Design a plate that holds four plastic housing halves ready for a robot. A half may lie on its open rim or on its back, and the same place must take both.

The rim is 80 × 114 mm, with corners cut off by 16 mm and a wall about 3 mm thick. The back is 46 × 80 mm; from there the sides flare, to 49.5 × 83.5 mm at 2 mm height. The halves are 36 mm high and weigh 40 g.

A gripper finger 12 mm thick must fit between neighbouring halves. The robot sets parts down within a few tenths of a millimetre. The plate lies on a 25 mm MDF bench top and must not shift when pushed; operators reach across it. Room on the bench: 450 × 200 mm. Two plates a station, 100 a year.

One pocket has to locate two different outlines, so I step it. The upper step, 81 × 115 mm and 2 mm deep, takes the rim with 0.5 mm of play a side. In its floor a second pocket, 50 × 84 mm, goes down to 4 mm and takes the back, with about 0.7 mm a side just under the step's broken edge. A half on its rim bridges the inner pocket.

The plate is 6 mm 6061-T6, 400 × 156 mm. Its outline is cut by laser and the pockets are milled, which leaves 2 mm under the deepest floor. Pocket corners have an 8 mm radius for a stout cutter; the halves' cut-off corners clear it.

At a pitch of 100 mm, neighbouring halves stand 20 mm apart, enough for the finger. Four countersunk wood screws in the corners hold the plate with no heads proud. The top edge and pocket rims are broken 0.5 mm for the operators' hands. Two Ø5 holes lie near the long edges.

CAD program (CadQuery, mm):

```python
"""Nest."""

import cadquery as cq

HAND_BREAK = 0.5
CLEAR = {2.5: 2.9, 3: 3.4, 4: 4.5, 5: 5.5, 6: 6.6, 8: 9, 10: 11}  # ISO 273 medium
NEST = (400, 156, 6)
NEST_PITCH = 100
NEST_HOLE = (5, 14)
NEST_POCKETS = ((81, 115, 2), (50, 84, 4))  # width, length, depth: for a half that lies on its rim, and for one on its back
WOOD_SCREW = (4, 25)

NEST_PLACES = [NEST_PITCH * (k - 1.5) for k in range(4)]


def nest_pockets(width, length, depth):
    """A row of like pockets, as a solid to cut."""
    return (
        cq.Workplane("XY", origin=(0, 0, NEST[2] - depth))
        .pushPoints([(x, 0) for x in NEST_PLACES])
        .rect(width, length)
        .extrude(depth)
        .edges("|Z")
        .fillet(8)
    )


nest = cq.Workplane("XY").box(*NEST, centered=(True, True, False)).edges("|Z").fillet(5)
for pocket in NEST_POCKETS:
    nest = nest.cut(nest_pockets(*pocket))

top_edges = nest.faces(">Z").val().outerWire().Edges()
rims = [edge for face in nest.faces("|Z").vals() for rim in face.innerWires() for edge in rim.Edges()]
nest = nest.newObject(top_edges + rims).chamfer(HAND_BREAK)

nest = (
    nest.faces(">Z")
    .workplane(origin=(0, 0, 0))
    .rarray(NEST[0] - 18, NEST[1] - 18, 2, 2)
    .cskHole(CLEAR[WOOD_SCREW[0]], 2 * WOOD_SCREW[0], 90)
    .pushPoints([(0, side * (NEST[1] / 2 - NEST_HOLE[1])) for side in (1, -1)])
    .hole(NEST_HOLE[0])
)

result = nest
```
